- Shuts a pump's air supply when a small solenoid puts line air on top of it, and opens when that air is vented. 1,000 a year.
- Datum: mouth of the seat, up positive. The seat is a 45 degree cone, 23 mm at the mouth, over a 20 mm throat.
- Above it: a 32 mm bore to 56 mm, then a 40 mm bore up to a flat lid at 79.25. The step between them is vented.
- Line air, up to 8.6 bar, enters the 32 mm bore from the side through a 20 mm hole centred at 13 mm, and leaves down the throat.
- A spring below, 16 mm outside and 12.8 inside, pushes with 25 N when its top is at 3.5 mm, the open position.
- Open area at least 133 mm². About 195 cycles a minute, unlubricated.

Line air has to do the closing, so the top must have the larger area. A 40 mm piston has 1,257 mm² against 804 on the 32 mm guide: 1,081 N down against 691 up, which easily beats the spring. Vent the top, and line pressure and spring lift it.

I turn it from acetal, which slides dry and seats softly on metal. The 45 degree nose widens from 18 to 26 mm and meets the seat's mouth after 6 mm of travel. That lift opens about 280 mm². Behind the head the body is waisted to 14 mm over 20 mm, so air from the side hole can flow round it.

Guide and piston run 0.2 mm under their bores, and each carries an O-ring squeezed about 17%. The guide's ring stays above the side hole throughout its travel. A 12 mm pin below centres the spring. A 12 mm pip on top rests on the lid and keeps a 2 mm gap, so the closing air reaches the whole piston at once.

The model, in CadQuery:

```python
"""Poppet. z = 0 is the small end of the nose, 3.5 mm above the seat's mouth when open."""

import cadquery as cq

GASKET_FIT = 1.25
THROAT_D = 20
THROAT_CONE = 1.5
BLOCK_H = 105
POPPET_SEAT_H = 27
POPPET_LIFT = 6
PISTON_D = 40
GUIDE_D = 32
POPPET_TIP = POPPET_SEAT_H - THROAT_CONE - 1 + POPPET_LIFT
POPPET_L = BLOCK_H + GASKET_FIT - POPPET_TIP
PISTON_RING, GUIDE_RING = POPPET_L - 7, 42


def turned(outline):
    """A round body from its outline (r, z)."""
    ends = [(0, outline[-1][1]), (0, outline[0][1])]
    return cq.Workplane("XZ").polyline(outline + ends).close().revolve(360, (0, 0), (0, 1))


def groove(d, z, w):
    """The ring that a grooving tool takes out: floor diameter, middle, width."""
    return cq.Workplane("XY", origin=(0, 0, z - w / 2)).circle(d / 2 + 15).circle(d / 2).extrude(w)


NOSE = [(THROAT_D / 2 - 1, 0), (THROAT_D / 2 + 3, 4)]  # the 45 degree face
POPPET_OUTLINE = [(6, -4), (6, 0), *NOSE, (NOSE[1][0], GUIDE_RING - 8), (GUIDE_D / 2 - 0.1, GUIDE_RING - 6), (GUIDE_D / 2 - 0.1, POPPET_L - 12),
                  (PISTON_D / 2 - 0.1, POPPET_L - 12), (PISTON_D / 2 - 0.1, POPPET_L - 2), (6, POPPET_L - 2), (6, POPPET_L)]
POPPET_GROOVES = [(14, 18, 20), (GUIDE_D - 3.3, GUIDE_RING, 2.7), (PISTON_D - 3.3, PISTON_RING, 2.7)]

result = turned(POPPET_OUTLINE)
for d, z, w in POPPET_GROOVES:
    result = result.cut(groove(d, z, w))
```
